The frame of an indoor 12 kV circuit breaker needs two alike crossbeams to carry three poles on porcelain posts. Sizes run from the middle of the front face: x across, y rearward, z up.

- Posts at x -250, 0 and 250, z 0. Each bears on a pad 80 across and has an M20 thread.
- Frame sides: inner faces at x ±308.6. Their front flanges, 3.4 thick, reach in to x ±280 and lie flush with y 0.
- Uprights of 44.45 angle meet the beam at z -50, on the lower beam also at z 50, with corners at x -102 and 198, y 44.45.
- Upper beam: each post pulls with 2,900 N, and a short circuit twists the middle one with 138 N m about z.
- Lower beam: a strut at x -160, y 12 to 44, pushes down with 5.7 kN. The upper beam holds a shelf at z -50.
- Indoors, 2,000 a year.

Three posts pull on a span of 617, so I fold a channel from 4.76 laser-cut S235 plate. It is welded in and painted with the frame.

It is 100 high to meet the uprights, and its flanges are 44 deep, so they lie under nearly the full legs of the angles. The bends have an outer radius of 9.5. That leaves 81 of flat web, just enough for the height of the 80 pads.

The web is 560 long and fits between the sides' front flanges. The outer pads reach x ±290, 10 past its ends, and so lie across the welds at x ±280. So I make those butt welds and have their crowns ground flush with y 0 before the frame is painted; bolted down over a ridge, the porcelain might crack. The beam's own flanges run on to the side walls, but start 11.9 behind the front, clear of the sides' bends.

With only its ends held, the upper beam sees 2,900 × (0.154 + 0.059) + 138/2 = 690 N m. Through the middle post's hole the section modulus is about 4,500 mm³, which gives about 150 MPa. The uprights lower that. Three holes of 22 pass the M20 bolts, which go in from the open rear.

The part in build123d (millimetres):

```python
"""Beam."""

from build123d import *

O = (0, 0)
SHEET = 3.42
PLATE = 4.76
CLEAR = {3: 3.4, 4: 4.5, 5: 5.5, 6: 6.6, 8: 9, 10: 11, 12: 13.5, 16: 17.5, 20: 22}
SIDE_X = 312
FLANGE_X = 280
SIDE_IN = SIDE_X - SHEET
BEAM_H, BEAM_D = 100, 44
PITCH = 250
POLES = (-PITCH, 0, PITCH)


def outline(points, plane=Plane.XY):
    """A closed outline; a third number rounds that corner."""
    with BuildSketch(plane) as sketch:
        Polygon(*[p[:2] for p in points], align=None)
        for u, v, radius in (p for p in points if len(p) == 3):
            fillet(sketch.vertices().sort_by_distance((u, v, 0))[0], radius)
    return sketch.sketch


def rounds(d, places=(O,), plane=Plane.XY):
    with BuildSketch(plane) as sketch:
        with Locations(*places):
            Circle(d / 2)
    return sketch.sketch


def patch(u0, u1, v0, v1, plane=Plane.XY, radius=0):
    return outline([(u, v, radius) if radius else (u, v) for u, v in ((u0, v0), (u1, v0), (u1, v1), (u0, v1))], plane)


THROUGH = dict(amount=1000, both=True, mode=Mode.SUBTRACT)

h = BEAM_H / 2
with BuildPart() as part:
    extrude(outline([(BEAM_D, -h), (0, -h, 2 * PLATE), (0, h, 2 * PLATE), (BEAM_D, h), (BEAM_D, h - PLATE), (PLATE, h - PLATE, PLATE),
                     (PLATE, PLATE - h, PLATE), (BEAM_D, PLATE - h)], Plane.YZ), SIDE_IN, both=True)
    for side in (-1, 1):  # the web lies flush between the flanges of the sides; its butt welds there are ground flush, as the outer pads lie across them
        extrude(patch(side * FLANGE_X, side * SIDE_X, 0, 2.5 * PLATE), **THROUGH)
    extrude(rounds(CLEAR[20], [(x, 0) for x in POLES], Plane.XZ), **THROUGH)

result = part.part
```
